This upright carries a robot's sensor head and most of its electrics. x is from the centre plane, y rearward, z from the floor.

It stands on the steel chassis plate at z 335, with its front face at y = -208.

On the front: head bracket, M5 at x ±24 and ±92, z 860; motor drivers, M4 at x ±50, z 360 and 476.

On the rear: contactor, M4 at x -94 and -30, z 436; converter and relay, M4 at x ±62, z 730 and 820; board standoffs in 4.2 holes at x ±75, z 585 and 675, and x 0, z 605 and 655; a splash hood 213 wide, M4 at x ±96, z 700.

Cable grommets need 34 mm holes at x ±66, z 502 and x ±60, z 890.

A person may lean on the head with 150 N at z 945; it should move under 2 mm. Stay within x ±150, y -150 and z 935. Above z 864 the housing's front wall leans in from behind, from y -150 there to y -187 at z 935; it is moulded, and may stand 6 mm higher or lower. 150 a year.

The laser scanner in the head needs a steady seat, so stiffness decides the section. A flat 4.76 mm plate 224 wide would give about 27 mm under the 150 N push. Folding a 30 mm flange back along each side raises the section's stiffness nearly thirty times, to about 58,800 mm⁴, and the head then moves 150 x 610³ / (3 x 210,000 x 58,800) = 0.9 mm. At the foot the stress is 91,500 / 2,370 = 39 MPa.

So it is a channel in S235, laser-cut flat with its large holes, bent twice, then drilled, tapped and welded to the chassis plate. The web stays flat on both faces for the units. The flanges point rearward, stand 214 mm apart inside, and so take the 213 mm hood between them.

The 4.76 mm wall takes M4 and M5 threads directly, so no unit needs a nut behind it. The mast ends at z 914, above the upper cable holes. At that height the housing's wall is at y -176.4, only 1.6 mm behind the flanges' edges at y -178; if the housing sits 6 mm low, the wall comes to y -179.5, and square-cornered flanges would foul it by 1.5 mm. So the top rear corner of each flange is cut off in the flat blank, 10 mm along the top and 20 mm down the edge, which leaves 8.5 mm to the wall even then.

The model, in build123d:

```python
"""Mast."""

import math
from build123d import *

SIDES = (-1, 1)  # right, left
X, Y, Z = Vector(1, 0, 0), Vector(0, 1, 0), Vector(0, 0, 1)
DOWN = (Align.CENTER, Align.CENTER, Align.MAX)
PLATE = 4.76


def sin(degrees):
    return math.sin(math.radians(degrees))


def cos(degrees):
    return math.cos(math.radians(degrees))


def on(point, way=Z, x_dir=None):
    """A place at a point, with its z along a way."""
    return Location(Plane(origin=point, x_dir=x_dir, z_dir=way))


def sunk(places, depth):
    """The same places, further along their -z."""
    return [at * Pos(0, 0, -depth) for at in places]


def outline(corners):
    """A face from corners (u, v) or (u, v, radius)."""
    with BuildSketch() as sketch:
        turning = sum(a[0] * b[1] - a[1] * b[0] for a, b in zip(corners, corners[1:] + corners[:1]))
        Polygon(*[p[:2] for p in corners[::1 if turning > 0 else -1]], align=None)
        for u, v, *radius in corners:
            if radius and radius[0]:
                fillet(sketch.vertices().sort_by_distance((u, v, 0))[0], radius[0])
    return sketch.sketch.face()


def prism(face, plane, start, end):
    """A face laid on a plane and drawn from start to end along the plane's normal."""
    return Solid.extrude(plane.offset(start) * face, plane.z_dir * (end - start))


def upright(face, z0, z1):
    return prism(face, Plane.XY, z0, z1)


def drill(places, d, depth, lead=0):
    """Holes in the part being built, from `lead` above each place to `depth` below it."""
    with Locations(*sunk(places, -lead)):
        Cylinder(d / 2, depth + lead, align=DOWN, mode=Mode.SUBTRACT)


def folded(path, thickness):
    """The section of a strip that lies to the right of a path, bent at an inner radius of one thickness."""
    ways = [(Vector(b) - Vector(a)).normalized() for a, b in zip(path, path[1:])]
    near, far = [], []
    for (u, v), a, b in zip(path, ways[:1] + ways, ways + ways[-1:]):
        turn, aside = round(a.cross(b).Z), Vector(a.Y + b.Y, -a.X - b.X) * (thickness / (1 + a.dot(b)))
        near.append((u, v, (0, 1, 2)[turn] * thickness))
        far.append((u + aside.X, v + aside.Y, (0, 2, 1)[turn] * thickness))
    return outline(near + far[::-1])


FLOOR_Z = 335
MAST_Y, MAST_HALF, MAST_DEEP, MAST_TOP = -208, 112, 30, 914
MAST_CORNER = (10, 20)  # cut off each flange, along its top and down its rear edge, to clear the housing's leaning wall


def mast_front(x, z, out=0):
    return on((x, MAST_Y - out, z), -Y, X)


def mast_rear(x, z, out=0):
    return on((x, MAST_Y + PLATE + out, z), Y, -X)


MAST_WAYS, WAY_D = [mast_front(s * x, z) for x, z in ((66, 502), (60, 890)) for s in SIDES], 34
HEAD_SCREWS = [mast_front(s * x, 860, PLATE) for s in SIDES for x in (24, 92)]
DRIVERS = [mast_front(s * 50, 418) for s in SIDES]
CONTACTOR = mast_rear(-62, 436)
CONVERTER, SAFETY_RELAY = mast_rear(62, 775), mast_rear(-62, 775)
BOARD_SIZE = (160, 100)
STANDOFF = 10
STANDOFF_D = 4.2
BOARD_AT = mast_rear(0, 630, STANDOFF - PLATE)
BOARD_HOLES = [Pos(u * (BOARD_SIZE[0] / 2 - 5), v * (BOARD_SIZE[1] / 2 - 5)) for u in SIDES for v in SIDES] + [Pos(0, v * 25) for v in SIDES]
HOOD_SCREWS = [mast_rear(s * 96, 700, 4) for s in SIDES]
FEET = {"computer": [(u * 62, v * 20) for u in SIDES for v in SIDES], "driver": [(0, -58), (0, 58)], "switch": [(-32, 0), (32, 0)], "box": [(0, -45), (0, 45)],
        "junction": [(-62, 0), (62, 0)], "pump": [(u, v * 30) for u in (-15, 35) for v in SIDES], "head": [(-16, 0), (16, 0)], "drop": [(-18, 0), (18, 0)], "release": [(-24, 0), (24, 0)],
        "fan": [(76 * cos(a), 76 * sin(a)) for a in (20, 140, 260)], "charge": [(-62, 0), (62, 0)]}
FOOT = 4  # thickness of a bought unit's flange


def feet(kind, *units, lift=FOOT):
    """Where the screws of bought units stand."""
    return [at * Pos(u, v, lift) for at in units for u, v in FEET[kind]]


MAST_SCREWS = feet("switch", CONTACTOR) + feet("box", CONVERTER, SAFETY_RELAY)
DRIVER_SCREWS = feet("driver", *DRIVERS)
STANDOFFS = sunk([BOARD_AT * hole for hole in BOARD_HOLES], STANDOFF)

with BuildPart() as mast:
    add(upright(folded([(MAST_HALF, MAST_Y + MAST_DEEP), (MAST_HALF, MAST_Y), (-MAST_HALF, MAST_Y), (-MAST_HALF, MAST_Y + MAST_DEEP)], PLATE), FLOOR_Z, MAST_TOP))
    rear, (along, down) = MAST_Y + MAST_DEEP, MAST_CORNER
    corner = outline([(rear - 2 * along, MAST_TOP + down), (rear + along, MAST_TOP - 2 * down), (rear + along, MAST_TOP + down)])  # drawn on past both edges
    add(prism(corner, Plane.YZ, -MAST_HALF - 1, MAST_HALF + 1), mode=Mode.SUBTRACT)
    drill(MAST_WAYS, WAY_D, PLATE)
    drill(HEAD_SCREWS, 5, 10)
    drill(MAST_SCREWS + DRIVER_SCREWS + HOOD_SCREWS, 4, 10)
    drill(STANDOFFS, STANDOFF_D, 0, PLATE)

result = mast.part
```
